- Covers the front of a firefighting robot's hull, over leads and the battery lid. The leads' plugs stand behind it, under the deck. It comes off for battery work.
- Datum: hull top, in the middle of the hood's rear edge.
- Rear: meets a cover rib whose top is 140 mm up and 480 mm wide. Two steel bars under the edge slope 9 degrees down to the front. They have M6 threads at x ±120 and ±190, 14 mm from the edge.
- Front, 337 mm ahead: an upright steel nose plate is welded on. Its top edge is 87 mm up and 384 mm wide.
- Sides close on the hull top, which is 560 mm wide.
- A 250 × 140 mm hatch, centred 235 mm down the slope, has M5 screws at (±112, ±57) from its centre. A hand must reach in behind the nose.
- Radiant heat and spray; nobody stands on it. 100 a year.

A flat top with one fold on each side covers this shape without a press tool. The top falls 9 degrees and narrows from 476 to 374 mm. Each side folds down by 74 degrees along its edge, and its outer face is cut to end 0.7 mm above the hull. The sheet leans, so its inner edge hangs lower and clears the hull by only 0.25 mm. One degree too much fold lowers it by 0.6 mm at the rear, and it then lands on the hull: the model still has the 0.7 mm gap, and the sides must be cut 1 mm shorter before this is made.

I use 2 mm DC01. It folds to a 2 mm inner radius, welds to the steel nose plate, and tolerates radiant heat better than plastic would.

The hatch opening is 200 × 90 mm, enough for a hand. It leaves 25 mm of sheet under the hatch all round. The 6.4 mm holes for M5 clinch nuts sit in that border, since 2 mm is too thin for a useful thread.

Four 8 mm holes at the rear give the M6 screws 1 mm of play each way, because a welded and folded cover won't repeat exactly. The free outer edges are broken by 0.25 mm for the hands that lift it off. So are the edges of the hatch opening, above and below: a hand reaches through there, and a break round the outline alone would leave them sharp.

CAD program (CadQuery, mm):

```python
"""Hood. Drawn in the plane of its top: the origin lies 140 mm above the brief's datum, z stands square to the top, and -y runs down the slope to the nose."""

import math
import cadquery as cq

SIDES = (-1, 1)  # right, left
EDGE_BREAK = 0.25  # on the outer cut edges and the hatch opening's, brushed
HULL_FRONT = -590
HULL_TOP = 392
SKIN_T = 2
SKIN_BEND = 2
DECK_Z = 532
DECK_FRONT = -250
RIB_T = 3
HOOD_SLOPE, HOOD_HALF, HOOD_FOLD = 9, (238, 187), 74  # half widths of the flat top, behind and in front
HATCH, HATCH_AT = (250, 140), -235  # on the hood, measured down its slope
HATCH_SCREWS = [(s * 112, HATCH_AT + t * 57) for s in SIDES for t in SIDES]
HOOD_BAR_X = 155
HOOD_BAR_Y = -13.8
HOOD_BAR_HOLE = 35
HOOD_SCREWS = [s * HOOD_BAR_X + t * HOOD_BAR_HOLE for s in SIDES for t in SIDES]

HOOD_REAR = DECK_FRONT - RIB_T
HOOD = cq.Location((0, HOOD_REAR, DECK_Z), (1, 0, 0), HOOD_SLOPE)


def hood_sheet():
    """In the plane of its top, which falls and narrows toward the nose; each side folds down on to the hull."""
    length = (HOOD_REAR - HULL_FRONT - 0.1) / math.cos(math.radians(HOOD_SLOPE))
    rear, front = cq.Vector(HOOD_HALF[0], -0.5, 0), cq.Vector(HOOD_HALF[1], 0.4 - length, 0)
    up = cq.Vector(0, 0, 1)
    along = (front - rear).normalized()
    run = (front - rear).Length
    fold = rear - up * (SKIN_T + SKIN_BEND)
    edge = cq.Plane(rear, along, up)
    side = (
        cq.Location(fold)
        * cq.Location(cq.Vector(0, 0, 0), along * -1, HOOD_FOLD)
        * cq.Location(fold * -1)
        * cq.Location(edge)
    )
    world = cq.Plane(HOOD * side)

    def corner(y):
        """Where the side meets the hull's top at y."""
        a, b, dy, dz = world.xDir, world.yDir, y - world.origin.y, HULL_TOP + 0.7 - world.origin.z
        det = a.y * b.z - a.z * b.y
        return (dy * b.z - dz * b.y) / det, (a.y * dz - a.z * dy) / det

    top = (
        cq.Workplane("XY")
        .polyline([(0, rear.y), (rear.x, rear.y), (front.x, front.y), (0, front.y)])
        .close()
        .extrude(-SKIN_T)
    )
    bend = (
        cq.Workplane(cq.Plane(rear, along, along.cross(up)))
        .moveTo(0, -SKIN_T)
        .rect(run, SKIN_T, centered=False)
        .revolve(HOOD_FOLD, (run, -SKIN_T - SKIN_BEND), (0, -SKIN_T - SKIN_BEND))
    )
    flank = (
        cq.Workplane(cq.Plane(side))
        .polyline([(0, 0), (run, 0), corner(HULL_FRONT + 0.1), corner(HOOD_REAR - 0.4)])
        .close()
        .extrude(-SKIN_T)
    )
    return top.union(bend).union(flank).mirror("YZ", union=True)


def outer_edge(edge):
    """Along the rear or the foot of the sheet, not across its thickness."""
    middle = edge.Center()
    return edge.Length() > 1.1 * SKIN_T and (middle.y > -20 or middle.z < -100)


hood = hood_sheet().edges().filter(outer_edge).chamfer(EDGE_BREAK)

opening = (
    cq.Workplane("XY", origin=(0, HATCH_AT, 0))
    .box(HATCH[0] - 50, HATCH[1] - 50, 3 * SKIN_T)
    .edges("|Z")
    .fillet(10)
)
clinch_nuts = cq.Workplane("XY").pushPoints(HATCH_SCREWS).circle(3.2).extrude(-SKIN_T)  # M5 clinch nuts
bar_holes = cq.Workplane("XY").pushPoints([(x, HOOD_BAR_Y) for x in HOOD_SCREWS]).circle(4).extrude(-SKIN_T)
hood = hood.cut(opening).cut(clinch_nuts).cut(bar_holes)

hood = hood.edges("|X").edges("<Y").chamfer(EDGE_BREAK)  # the brow, against the back of the nose plate

# the clinch nuts' holes lie further out
around_opening = cq.selectors.BoxSelector(
    (-HATCH[0] / 2 + 20, HATCH_AT - HATCH[1] / 2 + 20, -2 * SKIN_T),
    (HATCH[0] / 2 - 20, HATCH_AT + HATCH[1] / 2 - 20, SKIN_T),
)
hood = hood.edges(around_opening).edges("not |Z").chamfer(EDGE_BREAK)  # above and below, where a hand reaches through

result = hood
```
